- Front upper shell of a toy robot's torso. It closes the neck and shoulder joints and carries a speaker and two lit lenses.
- Datum: middle plane x = 0, seam with the rear shell, height z from the floor; depth is forward.
- Rear shell: screw tubes end 7.2 deep at x ±24.5, z 188.65 and x ±16, z 212.8, with 5 mm sockets 1.2 deep. Their thread-forming screws are 2.3 x 8 mm, heads seated 4.4 deep.
- Neck peg: 10 mm, upright; flange top z 217.5, ring face z 220.4.
- Shoulder pegs: 10 mm, z 207.5; flange faces x ±36.6, ring faces x ±40.6. All three rings have 1.5 mm cord.
- Speaker: 27 mm, z 193, face 18 deep.
- Lenses: 1 mm thick rings, 1.6 mm wide, z 193 to 212.5, each lit evenly by one 3 mm LED.
- Gearbox head: 18.4 wide, front 10.3 deep at z 209; needs locating.
- Lower front shell: reaches up inside this one to z 177, 66 wide and 22.6 deep there; its bands stand 0.7 proud. Needs clearance.
- Load: 30 N at a hand, 32 mm outside the shoulder wall.
- 100,000 a year; indoor play.

The shell is moulded in ABS with 1.7 mm walls and sprayed silver. Everything inside stands along the front-to-back pull, so no slides are needed. The collar and the larger raised plates are cored from behind, along the pull, to a wall of 1.7 to 2 mm. Left solid, they would sink under the paint: below the neck cup the collar's front would be up to 5 mm thick, the ribs beside the sternum nearly as thick, and the breast and rib plates over 3 mm. Up to about 3 mm remains at the low plates and tabs, where plates meet, and in the collar's edge beside the cup, where a core from behind would break into the cup. Slight sinks can still show there.

A hand load of 30 N at 32 mm prises at a shoulder seat with 1 N m, so the wall there is thickened to 2.8 mm. The seam edges at neck and shoulders are ramped over 1.6 mm; they squeeze the rubber rings as the shells close instead of pinching them.

To light a whole ring from one LED, the lamp's flange sits 13 mm behind the lens, and the wall behind is open except for a 0.3 mm ledge under the lens. Three 1.2 mm fins per side hold the lamp, support the lens and carry the plate in its middle.

A round seat centres the speaker behind two sound slots. A notched shelf at z 209 locates the gearbox head with 0.05 mm of play. Four bosses enter the rear shell's sockets and so locate the two shells.

The part in CadQuery (millimetres):

```python
"""Chest armour."""

import math
import cadquery as cq

WALL = 1.7
DRAFT = 1.0
PIN_DRAFT = 0.6
RIB = 1.2
PLAY = 0.2
LEAD_IN = 0.3
PILOT_D = 1.8
BOSS_D = 4.8
HIP_Y = -7
HIP_Z = 138
CRANK_RISE = 24
CRANK_Z = HIP_Z + CRANK_RISE
SHOULDER_Z, SHOULDER_X = 207.5, 39.5
NECK_Z = 219.3
PEG_R = 5
FLANGE_R = 7
RING_BORE = 15
RING_CORD = 1.5
SHOULDER_WALL = 2.8
RAMP, RING_RAMP, FLANGE_RAMP = 1.6, 0.5, 0.3  # long, deep, deep: the seam's edges squeeze a ring as its shells close
CHEST_SEAM = [(SHOULDER_X, 0, NECK_Z), (SHOULDER_X, 0, 188), (35, 0, 175)]
CHEST = CHEST_SEAM + [(SHOULDER_X, 9, NECK_Z), (17, 11, NECK_Z), (SHOULDER_X, 10.5, 196), (33, 17, 210), (17, 19, 210), (15, 25, 191), (24.5, 24, 185), (23, 25, 177.5), (12.8, 28, 175), (30, 15, 175)]
YOKE = [(17.5, 5, 223), (SHOULDER_X, 0, 223), (SHOULDER_X, 9.5, 222), (36, 16, 218.5), (19.5, 16.5, 218.5), (19.5, 18, 205), (35, 18, 205), (SHOULDER_X, 10, 198)]
FIN_SEAM = [(22, 0, 232), (38, 0, 232), (20.3, 0, 214), (38.5, 0, 214)]
FIN = FIN_SEAM + [(37.5, 5.5, 232), (23.5, 5.5, 232), (36, 17.4, 219.5), (20.6, 17.4, 219.5), (35, 17, 214), (20.6, 17, 214)]
FIN_GROOVES, FIN_GROOVE_W = (27.2, 29.7, 32.2), 1.3
PANEL_TOP, PANEL_DEPTH, PANEL_SLOPE = 212.5, 23, 0.185
PANEL_POD = [(18, 214.2), (34.2, 214.2), (26.2, 191.3), (14.8, 191.3)]
PANEL_FOOT = [(20, 17.3, 218.3), (35.5, 17, 218.3), (37.3, 14, 211), (27.5, 22, 187), (14.5, 24.8, 186.5), (16.8, 18, 212)]
POD_NOTCH = [(25.2, 18, 217.3), (28.6, 18, 217.3), (28.4, 19.8, 215.9), (25.4, 19.8, 215.9), (27.5, 20.9, 215.1), (26.3, 20.9, 215.1)]
LENS = [(19.3, PANEL_TOP), (32.6, PANEL_TOP), (25.1, 193), (16.3, 193)]
LENS_WIDTH, LENS_THICK = 1.6, 1.0
LENS_LEDGE = 0.3  # behind it the wall is open all round
CHEST_LAMP, LAMP_SEAT, LAMP_FINS = (23.4, 203), 11.7, ((0, 7.5), (135, 8.5), (225, 10.5))  # its place; depth of its flange; angle and reach of each fin
FLANK_SEAM = [(45.2, 0, 191.5), (39, 0, 194.3), (41.5, 0, 175), (33.5, 0, 171)]
FLANK = FLANK_SEAM + [(41.5, 11, 192), (31.5, 19, 177), (31, 16.5, 169.8), (27, 17.5, 170.5), (23.5, 24, 178), (25, 23.5, 184)]
FLANK_STEP = [(35.5, 16.2, 188), (31.3, 18.9, 189.4), (25.2, 24, 184.6), (31, 19.5, 183)]
BREAST_PLATE = [(6, 21.3, 206.5), (17.5, 20.5, 209.5), (16, 24.6, 197), (11.9, 25.1, 196), (6.2, 23.6, 200)]
THROAT_TAB = [(2, 20.3, 209.5), (2, 22.2, 203)]
STERNUM = [(6, 24.2, 198), (9, 28.4, 190), (9, 28.8, 175.4)]
STERNUM_RIB = [(7.4, 25.4, 197.5), (10.5, 26, 195), (14.7, 27.2, 188.5), (12.8, 29, 175.2), (8.6, 29.6, 175.2), (8.6, 29.4, 189)]
STERNUM_BOX = [(6.8, 31.3, 189), (6.8, 30.5, 176.5), (7.8, 28, 191), (7.6, 28.5, 175.5)]
RIB_PLATE = [(14, 27.7, 185.5), (24.5, 25.2, 183), (22.7, 25.9, 177.9), (12.5, 28.6, 175.4)]
SOUND_SLOT = [(6.6, 199.4), (11.4, 195.6), (10.7, 194.7), (5.9, 198.5)]
COLLAR_R, COLLAR_Z, COLLAR_TILT, COLLAR_STEP = 19.5, 225.6, 25, 4
GORGET, GORGET_RELIEF = [(0, 210.3), (8, 211), (13.5, 213), (15.5, 215.5), (15.5, 222)], 0.8
COLLAR_TAB = [(2, 18.2, 214.4), (1.6, 18.8, 212.8)]
CUP = [(16.5, NECK_Z + 0.3), (18.6, 228.5)]  # (radius, up)
WAIST_X, WAIST_TOP = 33, 177
WAIST_SEAM = [(WAIST_X, 0, WAIST_TOP), (WAIST_X, 6, WAIST_TOP), (WAIST_X, 0, 151), (WAIST_X, 6, 151)]
ABDOMEN = WAIST_SEAM + [(26, 15, WAIST_TOP), (14, 22.6, WAIST_TOP), (26, 15, 159), (14, 22.6, 159), (13, 19.3, 145), (25, 13.5, 148)]
LAME_RELIEF = 0.7
CELL_PITCH = 14.7
CELL_Z = 196
CHEST_SCREWS = [(way * x, z, 6) for way in (1, -1) for x, z in ((24.5, CELL_Z - CELL_PITCH / 2), (16, 212.8))]  # (across, up, depth at which boss and tube meet)
SPEAKER_D, SPEAKER_Z, SPEAKER_FACE, SPEAKER_RIM = 27, 193, 18, 2
LED_D = 3
MODULE = 0.5
PINION_TEETH = 10
SECOND_TEETH, THIRD_TEETH, OUTPUT_TEETH = 32, 34, 36
TRAIN_ANGLES = (-45, 60, 120)  # from the crankshaft to the third gear, on to the second, on to the crown
CASE_INNER = 7.7
CASE_WALL = 1.5
CASE_OUTER = CASE_INNER + CASE_WALL
OUTPUT_CLOSER = 0.1  # the last mesh stands closer by the play of its bearings
MOTOR_D = 20
SADDLE_Z = 209


def sin(angle):
    return math.sin(math.radians(angle))


def cos(angle):
    return math.cos(math.radians(angle))


def tan(angle):
    return math.tan(math.radians(angle))


def dot(a, b):
    return sum(p * q for p, q in zip(a, b))


def front(across, depth, up):
    """A point in front of the seam; the shell leaves its mould along -y."""
    return cq.Vector(across, -depth, up)


def flipped(points):
    return [(-p[0], *p[1:]) for p in points]


def both(points):
    """The points and their mirror images; of an outline, in order round it."""
    return list(points) + [p for p in flipped(points)[::-1] if p[0]]


def pair(points):
    return [points, flipped(points)]


def raised(outline, depth):
    """An outline's corners at a depth, which may be a function of the height."""
    return [(a, depth(z) if callable(depth) else depth, z) for a, z in outline]


def rectangle(a0, a1, z0, z1):
    return [(a0, z0), (a1, z0), (a1, z1), (a0, z1)]


def shrunk(outline, by):
    """An outline with each side moved inward."""
    turn = math.copysign(1, sum(p[0] * q[1] - q[0] * p[1] for p, q in zip(outline, outline[1:] + outline[:1])))
    corners = []
    for before, corner, after in zip(outline[-1:] + outline[:-1], outline, outline[1:] + outline[:1]):
        m, n = (((p[1] - q[1]) / math.dist(p, q), (q[0] - p[0]) / math.dist(p, q)) for p, q in ((before, corner), (corner, after)))
        corners.append(tuple(c + turn * by * (u + v) / (1 + dot(m, n)) for c, u, v in zip(corner, m, n)))
    return corners


def facet_planes(points, draft):
    """The planes (normal, distance) of the facets stretched over corner points, each with its draft."""
    corners, planes = sorted({*points, *((a, 0, z) for a, _, z in points)}), {}
    triples = ((p, q, r) for i, p in enumerate(corners) for j, q in enumerate(corners[i + 1:], i + 1) for r in corners[j + 1:])
    for p, q, r in triples:
        u, v = ([b - a for a, b in zip(p, other)] for other in (q, r))
        normal = [u[i - 2] * v[i - 1] - u[i - 1] * v[i - 2] for i in range(3)]
        size = math.hypot(*normal)
        if size < 1e-6:
            continue
        for way in (1, -1):
            n = [way * c / size for c in normal]
            reach = dot(n, p)
            if n[1] > -0.5 and all(dot(n, c) < reach + 1e-6 for c in corners):
                if n[1] < sin(draft):
                    pivot = min((c for c in points if dot(n, c) > reach - 1e-6), key=lambda c: c[1])
                    level = math.hypot(n[0], n[2])
                    n = [n[0] / level * cos(draft), sin(draft), n[2] / level * cos(draft)]
                    reach = dot(n, pivot)
                planes[tuple(round(c, 5) for c in n)] = (n, reach)
    return list(planes.values())


def sewn(loops):
    faces = [cq.Face.makeFromWires(cq.Wire.makePolygon(loop, close=True)) for loop in loops]
    return cq.Solid.makeSolid(cq.Shell.makeShell(faces))


def block(points, inset=0.0, base=0.0, draft=DRAFT, place=front):
    """A faceted, drafted body that stands on the seam and reaches the corner points; with inset, the room in it."""
    planes = [(n, reach - inset) for n, reach in facet_planes(tuple(points), draft)] + [((0, -1, 0), -base)]
    loops = []
    for normal, reach in planes:
        sheet = cq.Plane(origin=cq.Vector(*normal) * reach, normal=cq.Vector(*normal))
        loop = [sheet.toWorldCoords((600 * u, 600 * v)).toTuple() for u, v in rectangle(-1, 1, -1, 1)]
        for n, limit in planes:
            kept = []
            for p, q in zip(loop, loop[1:] + loop[:1]):
                s, t = dot(n, p) - limit, dot(n, q) - limit
                kept += [p] * (s < 1e-8)
                if min(s, t) < -1e-8 and max(s, t) > 1e-8:
                    kept.append(tuple(a + (b - a) * s / (s - t) for a, b in zip(p, q)))
            loop = kept
        loop = [p for p, q in zip(loop, loop[1:] + loop[:1]) if math.dist(p, q) > 1e-6]
        if len(loop) > 2:
            loops.append([place(*p) for p in loop])
    return sewn(loops)


def recess(points, top=45, draft=DRAFT):
    """A drafted pocket that comes from outside, down to the corner points."""
    return block([(a, top - d, z) for a, d, z in points], draft=draft, place=lambda a, d, z: front(a, top - d, z))


def rib(a0, a1, z0, z1, depth):
    """A rib that comes from the shell's wall and ends at a depth."""
    return recess(raised(rectangle(a0, a1, z0, z1), depth), draft=PIN_DRAFT)


def stencil(outline, depth, low, high, draft=DRAFT):
    """A drafted prism along the pull that has the outline at the given depth."""
    a, b = ([front(*p) for p in raised(shrunk(outline, (d - depth) * tan(draft)), d)] for d in (low, high))
    return sewn([a, b, *([a[i - 1], a[i], b[i], b[i - 1]] for i in range(len(a)))])


def lathe(origin, axis, radial):
    """A workplane for profiles of (radius, along) about an axis."""
    radial = cq.Vector(*radial)
    return cq.Workplane(cq.Plane(origin=cq.Vector(*origin), xDir=radial, normal=radial.cross(cq.Vector(*axis))))


def turned(profile, origin, axis, radial, angle=360):
    """A profile of (radius, along) turned about an axis."""
    return lathe(origin, axis, radial).polyline(profile).close().revolve(angle, (0, 0), (0, 1)).val()


def pin(profile, across, up):
    """A profile of (radius, depth) turned about a line along the pull."""
    return turned(profile, (across, 0, up), (0, -1, 0), (-1, 0, 0))


def post(across, up, diameter, start, bore, end=45):
    """A round boss from a depth out to the wall; toward the wall it thickens and its bore narrows."""
    r, b, grow = diameter / 2, bore / 2, (end - start) * tan(PIN_DRAFT)
    return pin([(b, start), (r, start), (r + grow, end), (b - grow, end)], across, up)


def bore(across, up, diameter, start, end, draft=0.0):
    """A pin's hole from one depth to another, with a lead-in at the first; it has its diameter at the second."""
    r = diameter / 2
    mouth = r + (end - start) * tan(draft)
    return pin([(0, start - 1), (mouth + LEAD_IN, start - 1), (mouth + LEAD_IN, start), (mouth, start + LEAD_IN), (r, end), (0, end)], across, up)


def group(shapes):
    return cq.Workplane().newObject(list(shapes))


def within(features, form):
    """Bosses and ribs, cut off in the middle of the wall."""
    return [solid for feature in features for solid in feature.intersect(form).Solids()]


def screw_bosses(screws):
    """Bosses with a pilot hole for thread-forming screws."""
    r, p, grow = BOSS_D / 2, PILOT_D / 2 + 0.05, 30 * tan(PIN_DRAFT)
    return [pin([(p, m + LEAD_IN), (p + LEAD_IN, m), (r, m), (r + grow, m + 30), (p - grow, m + 30)], a, z) for a, z, m in screws]


def panel_depth(z):
    return PANEL_DEPTH + PANEL_SLOPE * (PANEL_TOP - z)


COLLAR_AXIS = (0, -sin(COLLAR_TILT), cos(COLLAR_TILT))


def collar():
    """Two rounded rings that dip toward the chest."""
    r, s = COLLAR_R + 1, COLLAR_STEP
    return (
        lathe((0, 0, COLLAR_Z), COLLAR_AXIS, (1, 0, 0))
        .moveTo(0, 0)
        .lineTo(r - 2.5, 0)
        .threePointArc((r - 0.7, -0.9), (r, -s + 0.8))
        .lineTo(r - 0.3, -s)
        .threePointArc((r + 0.4, -s - 1.5), (r + 0.2, -2 * s - 1))
        .lineTo(r - 1, -2 * s - 5)
        .lineTo(0, -2 * s - 5)
        .close()
        .revolve(360, (0, 0), (0, 1))
        .intersect(cq.Workplane("XZ").rect(800, 800).extrude(400))
    )


def collar_core():
    """The room behind the collar's front; it stays under the floor of the neck's cup."""
    r, end = COLLAR_R + 0.7 - WALL, -4 * COLLAR_STEP  # a wall's thickness inside the groove between the rings
    core = turned([(0, -WALL), (r - 0.8, -WALL), (r, -WALL - 0.8), (r, end), (0, end)], (0, 0, COLLAR_Z), COLLAR_AXIS, (1, 0, 0))
    return core.intersect(stencil(rectangle(-15, 15, NECK_Z - 10, NECK_Z - WALL - 0.05), 0, 1, 20))


def ramps(face, wall):
    """Sections (depth, along the peg) of the lead-ins on a wall's edge, each with its half length: outside for the ring, inside for the flange."""
    edges = ((face, 1, RING_RAMP, RING_BORE / 2 + RING_CORD + 0.6), (face - wall, -1, FLANGE_RAMP, FLANGE_R + 0.5))
    return [([(0, at - way * deep), (RAMP, at + way * 0.05), (RAMP, at + way)], reach) for at, way, deep, reach in edges]


def shoulder_seat(way):
    r = PEG_R + PLAY / 2 + 0.05
    peg = turned([(0, SHOULDER_X - 4), (r, SHOULDER_X - 3.8), (r, SHOULDER_X + 1.5), (0, SHOULDER_X + 1.7)], (0, 0, SHOULDER_Z), (way, 0, 0), (0, 0, way), 180)
    return [peg, *(block([(way * x, d, SHOULDER_Z + up * reach) for d, x in section for up in (1, -1)]) for section, reach in ramps(SHOULDER_X, SHOULDER_WALL))]


def torso_seats():
    """Cup and bore for the neck, bores for the shoulder pegs, and their lead-ins."""
    r = PEG_R + PLAY / 2 + 0.05
    neck = turned([(0, NECK_Z - 3), (r, NECK_Z - 2.8), (r, NECK_Z - 0.1), *CUP, (CUP[-1][0], 231), (0, 232)], (0, 0, 0), (0, 0, 1), (-1, 0, 0), 180)
    lead_ins = [block(both([(reach, d, z) for d, z in section])) for section, reach in ramps(NECK_Z, WALL)]
    return [neck, *lead_ins, *shoulder_seat(1), *shoulder_seat(-1)]


def shoulder_pads():
    """The wall is thicker round each shoulder's peg."""
    return [rib(way * (SHOULDER_X - SHOULDER_WALL), way * SHOULDER_X, SHOULDER_Z - 10, SHOULDER_Z + 9, 0).cut(*shoulder_seat(way)) for way in (1, -1)]


def saddle():
    """A notched shelf that takes the gearbox's head."""
    face, x = MOTOR_BOX - MOTOR_Y + 0.05, CASE_OUTER + 0.05
    shelf = rib(-x - 2.2, x + 2.2, SADDLE_Z - RIB / 2, SADDLE_Z + RIB / 2, face - 2.5)
    return shelf.cut(block(both([(a, d, SADDLE_Z + up) for a, d in ((x, face), (x + 0.6, face - 3)) for up in (2, -2)])))


def chest_form(inset=0.0):
    pod = raised(PANEL_POD, panel_depth) + PANEL_FOOT
    middle = [block(both(part), inset) for part in (CHEST, STERNUM, STERNUM_BOX)]
    sides = [block(p, inset) for part in (YOKE, FIN, pod, FLANK, BREAST_PLATE, STERNUM_RIB, RIB_PLATE) for p in pair(part)]
    return middle[0].fuse(*middle[1:], *sides)


def chest_notches():
    return [*torso_seats(), block(both(ABDOMEN), -LAME_RELIEF - PLAY)]


def sound_slots():
    start = SPEAKER_FACE + 1
    return [cq.Workplane("XZ", origin=(0, -start, 0)).polyline(slot).close().extrude(32 - start).val() for slot in pair(SOUND_SLOT)]


def fin_grooves(fin, places, foot, head):
    """Grooves down the sloping face of each shoulder fin; they end so far short of its foot and head."""
    (_, d0, z0), (_, d1, z1) = fin[4], fin[6]
    floor = lambda z: d0 + (d1 - d0) * (z - z0) / (z1 - z0) - 0.8
    return [recess(raised(o, floor)) for x in places for o in pair(rectangle(x - FIN_GROOVE_W / 2, x + FIN_GROOVE_W / 2, z1 + foot, z0 - head))]


def on_panel(height):
    return lambda z: panel_depth(z) + height


def light_windows():
    """The wall is open behind each lens and the plate in its middle."""
    return [block(raised(shrunk(lens, LENS_LEDGE), on_panel(0.02)), base=PANEL_DEPTH - 6) for lens in pair(LENS)]


def lamp_fins(way):
    """Three fins hold a lamp well back from its lens, bear the lens, and carry the plate in its middle."""
    (x, z), fins = CHEST_LAMP, []
    for angle, reach in LAMP_FINS:
        edge = ((0.8, LAMP_SEAT), (LED_D / 2 + 1.3, LAMP_SEAT), (reach, PANEL_DEPTH))
        fins.append(recess([(way * (x + r * cos(angle) - t * sin(angle)), d, z + r * sin(angle) + t * cos(angle)) for r, d in edge for t in (RIB / 2, -RIB / 2)], draft=PIN_DRAFT))
    limit = block(raised(shrunk(LENS if way > 0 else flipped(LENS), -0.7), on_panel(0.02)))
    lamp = bore(way * x, z, LED_D + 0.1, LAMP_SEAT, PANEL_DEPTH + 3, PIN_DRAFT / 4)
    return [fin.intersect(limit).cut(lamp) for fin in fins]


def polar(radius, angle):
    return (radius * cos(angle), radius * sin(angle))


def next_centre(centre, teeth, angle, closer=0.0):
    return tuple(c + d for c, d in zip(centre, polar(MODULE * (teeth + PINION_TEETH) / 2 - closer, angle)))


CRANK_AT = (HIP_Y, CRANK_Z)
THIRD_AT = next_centre(CRANK_AT, OUTPUT_TEETH, TRAIN_ANGLES[0], OUTPUT_CLOSER)
SECOND_AT = next_centre(THIRD_AT, THIRD_TEETH, TRAIN_ANGLES[1])
CROWN_AT = next_centre(SECOND_AT, SECOND_TEETH, TRAIN_ANGLES[2])
MOTOR_Y = CROWN_AT[0]
MOTOR_BOX = MOTOR_D / 2 + CASE_WALL + 0.15

gorget = block(both(CHEST), -GORGET_RELIEF).intersect(stencil(both(GORGET), 19, 0, 22, 12))
chest = (
    cq.Workplane(obj=chest_form())
    .union(collar())
    .union(group([gorget]))
    .union(group(block(both(tab)) for tab in (COLLAR_TAB, THROAT_TAB)))
    .union(group(block(p) for p in pair(FLANK_STEP)))
)
for lens in pair(LENS):
    island = shrunk(lens, LENS_WIDTH + PLAY)
    chest = (
        chest.union(block(raised(shrunk(lens, -1.1), on_panel(LENS_THICK))))
        .cut(recess(raised(shrunk(lens, -PLAY), on_panel(0.02))))
        .union(block(raised(island, on_panel(LENS_THICK)) + raised(shrunk(island, 1.3), on_panel(LENS_THICK + 0.8))))
    )
chest = (
    chest.cut(group(fin_grooves(FIN, FIN_GROOVES, 2, 1.2) + [recess(notch) for notch in pair(POD_NOTCH)]))
    .cut(group([chest_form(WALL)]))
    .cut(group([collar_core()]))
    .cut(group(chest_notches() + light_windows()))
)

# lamp holders, bosses, saddle, pads and speaker seat
chest = chest.union(group(lamp_fins(1) + lamp_fins(-1)))
inside = screw_bosses(CHEST_SCREWS) + [saddle()] + shoulder_pads()
seat = post(0, SPEAKER_Z, SPEAKER_D + 2.6, SPEAKER_FACE - SPEAKER_RIM, SPEAKER_D - 2)
inside += [seat.cut(bore(0, SPEAKER_Z, SPEAKER_D + 0.1, SPEAKER_FACE - SPEAKER_RIM, SPEAKER_FACE))]
chest = chest.union(group(within(inside, chest_form(WALL / 2)))).cut(group(sound_slots()))

result = chest
```
